Two of a quadcopter's four rotors turn clockwise seen from above, and their propellers must come off by hand: 400,000 a year. Heights are from the motor bell's lower rim. The shaft is 3.99 mm across and ends at 22. A lock plate, its top at 14, has three notches 21 degrees wide out to radius 12.35; a 44 degree anticlockwise twist leads from them to seats under its rim, at height 12.6 outside radius 10.2. Its window starts at radius 7.2. On the way to the seats the roof is at 12.1, so the hooks must dip 0.5 mm before they rise into them; windows in the bell leave them room down to 10 and out to radius 12.4. A 6.2 mm spring stands on the plate from 13 and pushes up with about 7 N when squeezed to 4.5 mm. The other rotors' plates have notches 29 degrees wide to radius 11.45, and this propeller must not enter them. It gives 7 N at 30,000 rpm, and the motor turns it with up to 0.075 N m. The next rotor limits the swept radius to 70 mm.

Spin decides the blade's root. Outside radius 12.5 mm a blade weighs 1.2 g, centred at 35 mm, and pulls with 0.0012 x 0.035 x 3142² = 415 N. Over 25 mm² that is 17 MPa, and its share of the thrust adds about 9 MPa in bending. Polycarbonate yields near 60 MPa and survives knocks, so hub, hooks and blades are one moulding.

Three blades of 71 mm pitch reach a radius of 67.5 mm. They thin from about 3.5 mm at the hub to 1.1 mm at the tip.

The hooks are 18 degrees wide and reach radius 12.1, too far for the other plates' notches. They are 1.6 mm thick. The 4.05 mm bore has a coned mouth that is 1.5 mm down the shaft when the hooks meet the plate, so the hub is already centred. A 6.6 mm pocket takes the spring.

CAD program (CadQuery, mm):

```python
"""Propeller B."""

import math
import cadquery as cq

SHAFT_D = 4
SHAFT_TOP = 22
SHAFT_PLAY, HUB_PLAY = 0.01, 0.06  # the shaft is this much under 4 mm, and the moulded hub has this much play on it
LOCK_DECK = 13
LOCK_ROOF = 12.6
LOCK_WINDOW = (7.2, 10.2)  # radii: inside, under the rim
HOOKS = {"A": (26, 11.2), "B": (18, 12.1)}  # arc and radius: A is too wide for B's notches, B too long for A's
HOOK_SEAT = 82
SPRING_D = 6.2
SPRING_FITTED = 4.5
HUB_Z, HUB_D, BLADES, PROP_PITCH, BLADE_Z = 14.7, 15.4, 3, 71, 17.8
BLADE = [(4.6, 6.1, -6.1, 4.2, 0), (8.4, 5, -5.3, 3.5, 0), (12.5, 5.5, -5.9, 2.8, 0.02), (19, 7, -8.4, 2.1, 0.04), (27, 7, -8.8, 1.7, 0.05), (37, 6.6, -8.2, 1.45, 0.05),
         (47, 5.6, -7.6, 1.3, 0.05), (56, 4.4, -7, 1.2, 0.045), (62, 2.8, -6.8, 1.15, 0.04), (65.5, 0, -6.8, 1.1, 0.03), (67.2, -3.8, -7, 1.1, 0.02)]
BLADE_WALL, BLADE_NOSE, BLADE_TAIL = 1.05, 0.8, 0.9  # the least wall that fills, and the lengths over which the edges run out from it


def turned(*steps):
    """A round body through steps (t, diameter)."""
    points = [(0, steps[0][0]), *((d / 2, t) for t, d in steps), (0, steps[-1][0])]
    return cq.Workplane("XZ").polyline(points).close().revolve(360, (0, 0, 0), (0, 1, 0))


BLADE_TURN = -HOOK_SEAT + 60  # blades lie between the hooks
BLADE_FORM = ((0, 0, 0), (0.12, 1.3, 0.7), (0.35, 1.25, 1.75), (0.7, 0.6, 0.95), (1, 0, 0))  # steers a section: share of the chord, of the thickness and of the camber


def blade_line(row, side=0):
    """Steering points of a propeller blade's back (1), mean line (0) or face (-1), from the leading edge; the blade runs along x."""
    r, lead, trail, thick, camber = row
    slope, chord = min(PROP_PITCH / (2 * math.pi * r), 0.3 + r / 90), lead - trail
    wall = max(BLADE_WALL * math.hypot(1, slope), 0.42 * thick)
    rise = lambda s, t, c: ((0.5 - s) * chord) * slope + camber * chord * (c - 0.75) + side * (wall + (thick - wall) * t) / 2
    return [cq.Vector(r, lead - s * chord, BLADE_Z + rise(s, t, c)) for s, t, c in BLADE_FORM]


def blade_section(row):
    """A cambered aerofoil with an elliptic nose and a tail that tapers to a small radius."""
    back, mean, face = (cq.Edge.makeBezier(blade_line(row, side)) for side in (1, 0, -1))
    fore, aft = min(BLADE_NOSE / mean.Length(), 0.2), 1 - min(BLADE_TAIL / mean.Length(), 0.25)
    back, face = (edge.trim(edge.paramAt(fore), edge.paramAt(aft)) for edge in (back, face))
    lead, trail = ((mean.positionAt(end) * 4 - mean.positionAt(start)) * (1 / 3) for end, start in ((0, fore), (1, aft)))
    back_0, back_1, face_0, face_1 = back.positionAt(0), back.positionAt(1), face.positionAt(0), face.positionAt(1)
    brow, land = (back_0 - face_0) * 0.35, (back_1 - face_1) * 0.05
    tail = cq.Edge.makeBezier([back_1, trail + land, trail - land, face_1])
    nose = cq.Edge.makeBezier([face_0, lead - brow, lead + brow, back_0])
    return cq.Wire.assembleEdges([back, tail, face, nose])


def propeller(hand):
    """The blades flare into a solid hub. Its coned bore is on the shaft before the hooks reach the plate."""
    (inner, rim), (arc, reach), seat, bore = LOCK_WINDOW, HOOKS[hand], LOCK_DECK + SPRING_FITTED, SHAFT_D - SHAFT_PLAY + HUB_PLAY
    part = turned((HUB_Z, HUB_D - 0.14), (BLADE_Z, HUB_D), (SHAFT_TOP - 0.6, HUB_D - 0.2), (SHAFT_TOP, HUB_D - 1.2))
    blade = cq.Workplane(obj=cq.Solid.makeLoft([blade_section(row) for row in BLADE]))
    for k in range(BLADES):
        part = part.union(blade.rotate((0, 0, 0), (0, 0, 1), BLADE_TURN + k * 360 / BLADES))
    part = part.cut(turned((HUB_Z, SPRING_D + 2), (HUB_Z + 0.8, SPRING_D + 0.5), (seat, SPRING_D + 0.4), (seat, bore + 1), (seat + 0.6, bore + 0.1), (seat + 1.7, bore), (SHAFT_TOP, bore)))
    hook = [(inner + 0.5, LOCK_ROOF - 1.6), (reach, LOCK_ROOF - 1.6), (reach, LOCK_ROOF), (rim - 0.4, LOCK_ROOF), (rim - 0.5, HUB_Z + 0.6), (inner, HUB_Z + 4.5), (inner, HUB_Z + 0.2), (inner + 0.4, HUB_Z)]
    hook = cq.Workplane("XZ").polyline(hook).close().revolve(arc, (0, 0, 0), (0, 1, 0))
    for a in (0, 120, 240):
        part = part.union(hook.rotate((0, 0, 0), (0, 0, 1), a - HOOK_SEAT - arc / 2))
    return part


result = propeller("B").mirror("XZ")
```
